Two drive pinions on our panel loader sit on keyed gearbox shafts, and something has to keep each from walking off. One design should fit both. The shaft is 32 mm in diameter with an M8 thread in its end, 22 mm deep. The pinion's face stands 1 mm beyond the shaft's end. Its bore is 32 mm, with a 10 mm wide keyway that reaches 19.3 mm from the axis. The smaller pinion has a root diameter of 55.5 mm, and the rack's teeth must stay free.

On one drive a steel beam passes 11 mm in front of the pinion's face, and toward one end of the travel it carries a name plate 1 mm thick. The teeth are straight, so there is no steady end thrust, only vibration and reversing load. 120 a year.

A plain disc under one M8 screw does the job, provided that it bears on the pinion and not on the shaft. The 1 mm step sees to that. The screw goes in with thread-locker, as vibration and reversing load could otherwise work it loose and let the pinion walk off.

The diameter has two limits. The keyway's corners lie 19.9 mm from the axis, and the smaller pinion's root is at 27.75. At 43 mm, or 21.5 mm radius, the disc reaches past the keyway onto solid metal, and stays well inside the teeth.

It is 6 mm thick and countersunk to 18 mm, so the screw ends flush. That leaves 5 mm to the passing beam and 4 mm to its name plate, where a cap head would have hit both. I turn it from C45 bar with a 1 mm chamfer on the outer edge, part it off, and face the parted side so that it clamps flat.

The model, in FreeCAD:

```python
"""End washer."""

import FreeCAD as App
import Part
from FreeCAD import Vector

END_WASHER_D, END_WASHER_T = 43, 6
CLEARANCE = {4: 4.5, 5: 5.5, 6: 6.6, 8: 9, 10: 11, 12: 13.5, 16: 17.5}
SINK_D = 18

washer = Part.makeCylinder(END_WASHER_D / 2, END_WASHER_T)
top_edges = [e for e in washer.Edges if abs(e.CenterOfMass.z - END_WASHER_T) < 1e-6]
washer = washer.makeChamfer(1, top_edges)

hole = Part.makeCylinder(CLEARANCE[8] / 2, END_WASHER_T)
sink_depth = SINK_D / 2 - 1
sink = Part.makeCone(1, SINK_D / 2, sink_depth, Vector(0, 0, END_WASHER_T - sink_depth))
washer = washer.cut(hole).cut(sink)

result = washer.removeSplitter()
Part.show(result)
```
